- Catches the leather dust of a roughing burr and leads it into a suction pipe.
- Datum: the spindle's upright axis; heights are above the burr's cutting face, which lies on the shoe.
- Burr: 40 mm across, 12,000 rpm.
- Spindle: 52 mm body, ending at 58 mm.
- Suction pipe: 52 mm outside, parallel, 80 mm in front, ending at 66 mm. It draws 35 l/s.
- The plate that carries both ends at 88 mm.
- The hood rides with spindle and pipe and must not touch the shoe.
- It comes off without tools, to change the burr.
- 40 a year.

Dust is best caught where it leaves the teeth. A round shroud, 60 mm inside, leaves 10 mm round the burr. There 35 l/s flows through 1,571 mm², at 22 m/s. Its rim stays 4 mm above the shoe.

From the shroud a closed duct, 52 mm wide, leads forward to the pipe, and its floor slopes up toward it. A wider skirt round the duct ends 8 mm above the shoe. Of what flies out under the rim in front, it stops what rises higher than that; what stays lower gets past.

Shroud, duct and skirt run through each other, with undercuts that a simple mould couldn't release. Printing in PA12 powder makes them in one piece, with 3 mm walls; the skirt's wall thins to under 2 mm at its lower edge on the right.

Spindle and pipe enter through 52.5 mm holes, so the hood slides on from below. A cross boss on the pipe's collar takes a threaded insert at each end, for two M6 thumb screws that grip the pipe. Its hole is 8 mm wide, for the usual M6 insert that is melted into plastic; 7 mm would be 1 mm too small. That leaves 3 mm of boss round it. The collar ends at 87 mm, just under the carrying plate.

CAD program (build123d, mm):

```python
"""Hood. A shroud rings the burr down to 4 mm over the shoe, and a duct leads from it to the pipe; the skirt in front stops what flies under the rim and then rises over 8 mm.

The origin is on the spindle's axis, 488 mm above the burr's cutting face: a height over the shoe is z + 488. The front is toward -Y.
"""

from build123d import *

def right(x, y=0, z=0):
    return Plane((x, y, z), (0, 1, 0), (1, 0, 0))


def top(z, y=0, x=0):
    return Plane((x, y, z), (1, 0, 0), (0, 0, 1))


def grown(box, by):
    return box[0] - by, box[1] + by, box[2] - by, box[3] + by


TOOL_PLATE_T = 20
TABLE_Y = 30
GRIP_D = 52
CLAMP_H = 30
PIPE_Y = -(TABLE_Y + TOOL_PLATE_T + CLAMP_H)
BURR_Z = -484
HOOD_TOP, HOOD_SCREW_Z, HOOD_BOSS_X = -401, -409, 40
SHROUD_D, HOOD_WALL, DUCT_W = 66, 3, 52  # 35 l/s make 22 m/s in the gap round the burr


def rod(plane, d, z0, z1, points=((0, 0),)):
    """Cylinders square to the plane, one at each point."""
    return [Solid.make_cylinder(d / 2, z1 - z0, Plane(plane.from_local_coords((u, v, z0)), plane.x_dir, plane.z_dir)) for u, v in points]


def oblong(plane, box, r=0):
    """The face of box = (u0, u1, v0, v1) on the plane, with corners of radius r."""
    u0, u1, v0, v1 = box
    with BuildSketch(plane) as outline:
        with Locations(((u0 + u1) / 2, (v0 + v1) / 2)):
            RectangleRounded(u1 - u0, v1 - v0, r) if r else Rectangle(u1 - u0, v1 - v0)
    return outline.sketch.face()


def outline(points, r=0, plane=Plane.XY):
    """A polygon's face, with corners of radius r."""
    with BuildSketch(plane) as shape:
        with BuildLine():
            Polyline(*points, close=True)
        make_face()
        if r:
            fillet(shape.vertices(), r)
    return shape.sketch.face()


HOOD_ROWS = [(-419, (-40, 46, -113, -48), 20), (-436, (-45, 58, -115, -43), 18), (-466, (-45, 58, -115, -39), 16), (-480, (-43, 52, -112, -39), 16)]
DUCT = [(-108, -419), (0, -419), (0, -480), (-50, -480), (-108, -446)]

high, duct = HOOD_ROWS[0][0], outline(DUCT, plane=right(0))
with BuildPart() as part:
    loft([oblong(top(z), box, r) for z, box, r in HOOD_ROWS])
    loft([oblong(top(z - HOOD_WALL), grown(box, -HOOD_WALL), r - HOOD_WALL) for z, box, r in HOOD_ROWS], mode=Mode.SUBTRACT)
    extrude(duct, DUCT_W / 2, both=True)
    add(rod(Plane.XY, SHROUD_D, BURR_Z, high))
    add(rod(top(0, PIPE_Y), 2 * CLAMP_H, high - 1, HOOD_TOP))
    add(rod(right(0, PIPE_Y, HOOD_SCREW_Z), 14, -HOOD_BOSS_X, HOOD_BOSS_X))
    extrude(Face(duct.outer_wire().offset_2d(-HOOD_WALL)), DUCT_W / 2 - HOOD_WALL, both=True, mode=Mode.SUBTRACT)
    add(rod(Plane.XY, SHROUD_D - 2 * HOOD_WALL, BURR_Z, high - HOOD_WALL), mode=Mode.SUBTRACT)
    add(rod(Plane.XY, GRIP_D + 0.5, high - HOOD_WALL, HOOD_TOP, [(0, 0), (0, PIPE_Y)]), mode=Mode.SUBTRACT)
    add(rod(right(0, PIPE_Y, HOOD_SCREW_Z), 8, -HOOD_BOSS_X, HOOD_BOSS_X), mode=Mode.SUBTRACT)  # for M6 inserts, melted in

result = part.part
```
